- Stiffens the right side of an oven's 1 mm sheet cabinet from inside, where the door's hinges and buffers are screwed on.
- Datum: y from the cabinet's front face, z from the shell's lower edge.
- Shell: its front's inner face is at y 1; flanges above and below leave z 1 to 415 free.
- Hinges: M5 at y 14, z 19, 55, 91, 289, 325, 361. Tapped plates, 14 wide and 88 long, lie behind them.
- Buffers: M4 at y 40, z 25, 85, 295, 355.
- Chamber insulation begins 30.5 mm inside the shell's side.
- The 9 kg door pulls the upper hinge with 9 x 9.81 x 247 / 270 = 81 N.
- Allow for 50 N on the open door's free edge, 487 from the hinge axis. The buffers, 49 from it, then take 50 x 487 / 49 = 497 N.
- We build 2,000 ovens a year, with one post each.

Leaning on the open door is the worst case: 497 N pushes the cabinet's side inward at the buffers, while the hinges pull it outward. I make the post a shallow box, 56 x 413 x 20 mm, from 2 mm S235. It is laser cut and bent, and its corners are TIG welded.

As a channel it has a section modulus of about 420 mm³. Even with the whole push at mid-height and no pull against it, 497 x 413 / 4 / 420 = 122 MPa, against a yield of 235. A flat strip of that width and thickness has only 37 mm³.

The 56 mm width takes in both rows of screws, and the front wall stands against the shell's front. The shell's flanges brace both ends. They stand 414 mm apart, and post and shell can each be out by half a millimetre, so a post of the full 414 mm could be 1 mm too long to go in. I make it 413 mm long. Screws through the shell into the hinges' tapped plates hold it at its height, while spot welds draw the flanges onto its ends. A depth of 20 mm keeps 10.5 mm from the insulation.

The hinge screws pass 5.5 mm holes into their tapped plates. The buffers get 5.4 mm holes for pressed-in M4 nuts.

The model, in FreeCAD:

```python
"""Hinge post. Welded at its corners, and spot welded into the shell; takes the pull of the hinges and the push of the buffers. Origin: middle of its back, which lies on the shell's side; x points to the cabinet's front, y up, z into the cabinet. The heights among the constants count from the bench, SHELL_Z below the shell's lower edge"""

import FreeCAD as App
import Part
from FreeCAD import Vector

FOOT_H = 25
BASE_H = 30
SHELL_H = 416
SHELL_Z = FOOT_H + BASE_H
SHEET = 1
CORNER_GAP = 0.15
M5_CLEAR = 5.5
CLINCH = {3: (4.2, 6.3, 1.5), 4: (5.4, 7.9, 2), 6: (8.7, 11, 4)}  # hole, body, height
POST_W, POST_D, POST_T = 56, 20, 2
POST_PLAY = 1  # in length, so that it goes in between the shell's flanges
POST_Y = SHEET + POST_W / 2
SHELL_MID = SHELL_Z + SHELL_H / 2
AXIS_Z = 245  # middle of chamber, door, window and latch
PLATE_PITCH = 36
THREE_HOLES = (-PLATE_PITCH, 0, PLATE_PITCH)
HINGE_Z, HINGE_SCREW_Y = (AXIS_Z - 135, AXIS_Z + 135), 14
HINGE_SCREW_Z = [z + up for z in HINGE_Z for up in THREE_HOLES]  # staggered with the door's screws, so that the heads miss each other
BUFFER_Y = 40
BUFFER_Z = [z + s * 30 for z in HINGE_Z for s in (-1, 1)]


def block(width, run, height, z, radius):
    """A box standing on z, centred in x and y, with its bottom edges along y rounded."""
    box = Part.makeBox(width, run, height, Vector(-width / 2, -run / 2, z))
    edges = [e for e in box.Edges
             if abs(e.CenterOfMass.z - z) < 1e-6 and abs(e.CenterOfMass.y) < 1e-6]
    return box.makeFillet(radius, edges)


def channel(width, height, t, run):
    """A U on z = 0, by its outside sizes, running along y."""
    return block(width, run, height, 0, 2 * t).cut(block(width - 2 * t, run, height - t, t, t))


def tray(length, width, height, t):
    """A pan on z = 0. End walls stand at +-x, side walls at +-y; they butt at the corners. Where these are welded and dressed, the bead is left out"""
    parts = []
    for span, run, angle in ((length, width, 0), (width, length, 90)):
        pieces = [channel(span, height, t, run - 4 * t)]
        # the flat of each wall runs on into the corners
        flat = run - 2 * t - 2 * CORNER_GAP
        for x in (-span / 2, span / 2 - t):
            pieces.append(Part.makeBox(t, flat, height - 2 * t, Vector(x, -flat / 2, 2 * t)))
        parts += [p.rotated(Vector(0, 0, 0), Vector(0, 0, 1), angle) for p in pieces]
    return parts[0].multiFuse(parts[1:]).removeSplitter()


post = tray(POST_W, SHELL_H - 2 * SHEET - POST_PLAY, POST_D, POST_T)
holes = [Part.makeCylinder(M5_CLEAR / 2, POST_T, Vector(POST_Y - HINGE_SCREW_Y, z - SHELL_MID, 0))
         for z in HINGE_SCREW_Z]
holes += [Part.makeCylinder(CLINCH[4][0] / 2, POST_T, Vector(POST_Y - BUFFER_Y, z - SHELL_MID, 0))
          for z in BUFFER_Z]

result = post.cut(holes)
Part.show(result)
```
